Subject: the steering stem between the front fork and the neck of a child's tricycle.

Heights are along the steering axis from the top of the fork's crown. The crown is a 4 mm strap with a 10.1 mm hole, and the tyre runs 18.7 mm below zero. The neck has two 14.2 mm bores, at heights 9.5 to 15.6 and 95.8 to 101.9 mm. Its lower thrust face is at 6 mm and faces down; the upper one is at 105.4 mm and faces up. Both are 25 mm rings with a 15 mm hole.

The stem is fixed to the fork for good and turns freely in the neck. It carries up to 250 N upward into the neck when a child stands on the nose of the deck, and 24 Nm of bending at the crown when a child stands on one footrest. It must not drop out when the toy is lifted. One per tricycle, 300 a year.

The stem is turned from mild steel bar, soft enough to be riveted. A 14 mm journal runs in both bores with 0.2 mm of play; at the lower one, 24 Nm gives 24,000 / 269 = 89 MPa.

A collar, 20 mm in diameter and 6 mm high, fills the space between crown and lower thrust face and carries the 250 N. Below it a 10 mm spigot passes through the crown and is riveted over to a 16 mm head, 4 mm high, which stays 10.7 mm off the tyre. With the collar seated, the bending pulls on the spigot with about 24,000 / 10 = 2,400 N, or 31 MPa.

The top is threaded M12 and takes a washer and two thin nuts, locked against each other 0.5 mm clear of the upper face. The journal's shoulder ends at 103.9 mm, below that face, so it cannot hold the washer up. The stem is blackened, as paint would fill the running fit.

The part in OpenSCAD (millimetres):

```openscad
// Stem. Stands on the fork's crown at z = 0; its spigot is riveted over below.

$fn = 96;

END_PLAY = 0.5;
DECK_Z = 98;
DECK_T = 18;
DECK_TOP = DECK_Z + DECK_T;
FRONT_Z = -28;
RAKE = 10;
NECK_T = 6;
NECK_RISE = 85;
STEM_D = 14;
STEM_THREAD = 12;
STEM_TIP = 22;
STEM_CHAMFER = 1.2;
STEM_SUNK = 2;
STEM_COLLAR_D = 20;
STEM_COLLAR_H = 6;
SPIGOT_D = 10;
SPIGOT_HEAD_D = 16;
SPIGOT_HEAD_H = 4;
BEVEL_T = 3.5;
FORK_T = 4;
NECK_LOW = (DECK_TOP - FRONT_Z) / cos(RAKE);
NECK_HIGH = NECK_LOW + (NECK_RISE + NECK_T) / cos(RAKE);
CROWN = NECK_LOW - BEVEL_T - STEM_COLLAR_H;
STEM_WASHER_Z = round((NECK_HIGH + BEVEL_T + END_PLAY - CROWN) * 10) / 10;
STEM_SHOULDER = STEM_WASHER_Z - STEM_SUNK;

riveted = true;
eps = 0.01;

// A domed head on z = 0.
module button(d, height) {
    radius = (pow(d / 2, 2) + pow(height, 2)) / (2 * height);
    half_angle = atan2(height, d / 2);
    steps = 24;
    rotate_extrude()
        polygon(concat(
            [[0, 0]],
            [for (i = [steps : -1 : 0])
                let (a = 2 * half_angle * i / steps)
                [radius * sin(a), i == steps ? 0 : height - radius * (1 - cos(a))]]
        ));
}

// The head that is set on a pin's end, or the plain end that it is set from.
module rivet_end(d, head_d, height, riveted) {
    head_volume = PI * height * (3 * pow(head_d / 2, 2) + pow(height, 2)) / 6;
    if (riveted)
        button(head_d, height);
    else
        cylinder(d = d, h = head_volume / (PI * pow(d, 2) / 4));
}

module spigot_end() {
    translate([0, 0, -FORK_T])
        rotate([180, 0, 0])
            rivet_end(SPIGOT_D, SPIGOT_HEAD_D, SPIGOT_HEAD_H, riveted);
}

union() {
    hull() {
        cylinder(d = STEM_THREAD, h = STEM_SHOULDER + STEM_TIP - STEM_CHAMFER);
        cylinder(d = STEM_THREAD - 2 * STEM_CHAMFER, h = STEM_SHOULDER + STEM_TIP);
    }
    cylinder(d = STEM_D, h = STEM_SHOULDER);
    cylinder(d = STEM_COLLAR_D, h = STEM_COLLAR_H);
    translate([0, 0, -FORK_T - eps])
        cylinder(d = SPIGOT_D, h = FORK_T + 2 * eps);
    spigot_end();
}
```
